At each end of a scrubber's curved squeegee bar we need a bracket for a height-setting castor and a bumper roller. It lies on the bar's flat top. For the right end, measured from the inner of two M6 threads in the bar: the outer thread is 40 mm outward and 17 mm ahead; the castor 1 mm outward and 71 mm behind; the roller 68 mm outward and 11 mm behind. The left end is a mirror image.

The castor's wheel trails 11 mm behind an M8 stem that is screwed up or down to set the blades and is then locked from above with a nut. The roller turns on a shoulder screw with an M8 thread. The bar's rear edge is 45 mm ahead of the castor. Load cases: 150 N up on one castor, and 600 N on the roller from any side. Always wet; two per machine, 600 a year.

Everything lies in one plane, so this is a flat plate, laser cut from 8 mm S235 and powder coated. With plain holes and threads right through, it can be turned over for the left end, and one part serves both.

The thickness gives the castor's M8 stem a thread one diameter long, enough to set the height by turning the stem. This thread is masked from the powder, and its bare steel would rust fast in the wet, so the stem goes in with waterproof grease. The castor hangs on a tongue about 35 mm wide. Where this starts to widen, 36 mm from the stem and 47 mm from the trailing wheel, 150 N gives 150 × 47 / (35 × 8² / 6) = 19 MPa, so the setting stays put.

A knock on the roller tries to turn the plate on its screws. With 52 mm of lever at worst and 43 mm between the screws, 600 N puts about 720 N on each, plus 300 N direct: about 1 kN for an M6. The screws pass 6.6 mm holes, and all the outer corners are rounded, since hands reach in here to change blades.

The part in FreeCAD (millimetres):

```python
"""Outrigger for the right end: x runs outward from the machine's middle, y forward, and z = 0 is the bar's top. The inner M6 thread is at (364, 87)."""

import math
import FreeCAD as App
import Part
from FreeCAD import Vector

SIDE_T = 8
ROLLER_AT = (432, 76)
CASTOR_AT = (365, 16)
OUTRIGGER_SCREWS = [(364, 87), (404, 104)]
CLEAR = {3: 3.4, 4: 4.5, 5: 5.5, 6: 6.6, 8: 9, 10: 11, 12: 13.5}


def profile(points):
    """The face inside a polygon; a third number rounds that corner."""
    corners = []
    for before, here, after in zip([points[-1], *points], points, [*points[1:], points[0]]):
        p = Vector(here[0], here[1], 0)
        a = (Vector(before[0], before[1], 0) - p).normalize()
        b = (Vector(after[0], after[1], 0) - p).normalize()
        if len(here) > 2 and here[2]:
            r = here[2]
            half = a.getAngle(b) / 2
            corners.append([p + a * (r / math.tan(half)), p + (a + b).normalize() * (r / math.sin(half) - r), p + b * (r / math.tan(half))])
        else:
            corners.append([p])
    edges = []
    for here, after in zip(corners, [*corners[1:], corners[0]]):
        if len(here) > 1:
            edges.append(Part.Arc(*here).toShape())
        if (here[-1] - after[0]).Length > 1e-6:
            edges.append(Part.LineSegment(here[-1], after[0]).toShape())
    return Part.Face(Part.Wire(edges))


def holes(d, points):
    return [Part.makeCylinder(d / 2, SIDE_T, Vector(x, y, 0)) for x, y in points]


(cx, cy), (rx, ry) = CASTOR_AT, ROLLER_AT
plate = profile([(cx - 17, cy - 17, 15), (cx + 17, cy - 17, 15), (cx + 20, 52, 10), (rx + 18, ry - 16, 12), (rx + 8, 130, 10), (cx - 17, 96, 10)])
plate = plate.extrude(Vector(0, 0, SIDE_T))
for hole in holes(8, [CASTOR_AT, ROLLER_AT]) + holes(CLEAR[6], OUTRIGGER_SCREWS):
    plate = plate.cut(hole)

result = plate
Part.show(result)
```
